- Seals two brake coupling heads face to face; the other head carries the same kind of ring.
- Datum: coupling face, Z = 0.
- Must be 28 to 29 mm across and stand 2.2 to 3.2 mm proud, with a clear bore over 9 mm.
- Sits in a recess 33.4 mm across with its floor at Z = -8 and a wall up to Z = -5. The floor has a 16 mm air inlet.
- Held down by a plate with its underside at Z = -2.5 and a 28.8 mm hole.
- Locked, the faces stand 2.5 mm apart; while they are twisted by hand, about 0.9 mm. The twist should stay light.
- 8.5 bar, -40 to +80 °C, dust and salt; replaceable.
- 100,000 a year, plus spares.

The ring has to seal at 2.5 mm between the faces and still give way at 0.9 mm, so it must be soft in height. I mould it in NBR of 60 Shore A and hollow it out to 23 mm under a lip 3 mm thick at the bore. Between 23 and 28.5 mm the rubber still stands solid from the floor to the sealing face, 10.7 mm high. Two equal rings give 1.45 mm each when locked and 2.25 mm during the twist, so this part is crushed by up to 21%. It lies under only 54% of the sealing face, so the ring is softer than a solid one. The lip goes down with it, and air in the hollow presses the lip against the other seal.

It stands 2.7 mm proud, is 28.5 mm across and has a 17 mm bore. The 32 mm flange reaches 1.6 mm under the plate all round. It is 6.3 mm high in a 5.5 mm space, so the plate squeezes it by 0.8 mm and seals the back. The 0.7 mm gap to the recess wall gives the rubber room to bulge.

Compression moulding suits the shape, parted at the flange's shoulder, away from the sealing lip. Stiffness at -40 °C needs a test.

CAD program (FreeCAD, mm):

```python
"""Face seal."""

import FreeCAD as App
import Part
from FreeCAD import Vector

SEAL_D, SEAL_BORE, SEAL_PROUD = 28.5, 17, 2.7
FLANGE_Z = -8
FACE_T = 2.5
SEAL_FLANGE_D, SEAL_SQUEEZE, SEAL_LIP_T, SEAL_HOLLOW_D = 32, 0.8, 3, 23  # 60 Shore A, hollow under its lip

bore, flange, r, shoulder = SEAL_BORE / 2, SEAL_FLANGE_D / 2, SEAL_D / 2, SEAL_SQUEEZE - FACE_T

# heights of the lip's rounded edges: top, bore and hollow
rounds = (SEAL_PROUD, SEAL_PROUD - SEAL_LIP_T, -SEAL_LIP_T)

points = [
    Vector(SEAL_HOLLOW_D / 2, 0, FLANGE_Z),
    Vector(flange, 0, FLANGE_Z),
    Vector(flange, 0, shoulder),
    Vector(r, 0, shoulder),
    Vector(r, 0, SEAL_PROUD),
    Vector(bore, 0, SEAL_PROUD),
    Vector(bore, 0, SEAL_PROUD - SEAL_LIP_T),
    Vector(SEAL_HOLLOW_D / 2 - 0.5, 0, -SEAL_LIP_T),
]
profile = Part.Face(Part.makePolygon(points + points[:1]))
seal = profile.revolve(Vector(0, 0, 0), Vector(0, 0, 1), 360)

edges = [
    e for e in seal.Edges
    if isinstance(e.Curve, Part.Circle)
    and any(abs(e.Curve.Center.z - z) < 0.01 for z in rounds)
]
result = seal.makeFillet(0.5, edges)
Part.show(result)
```
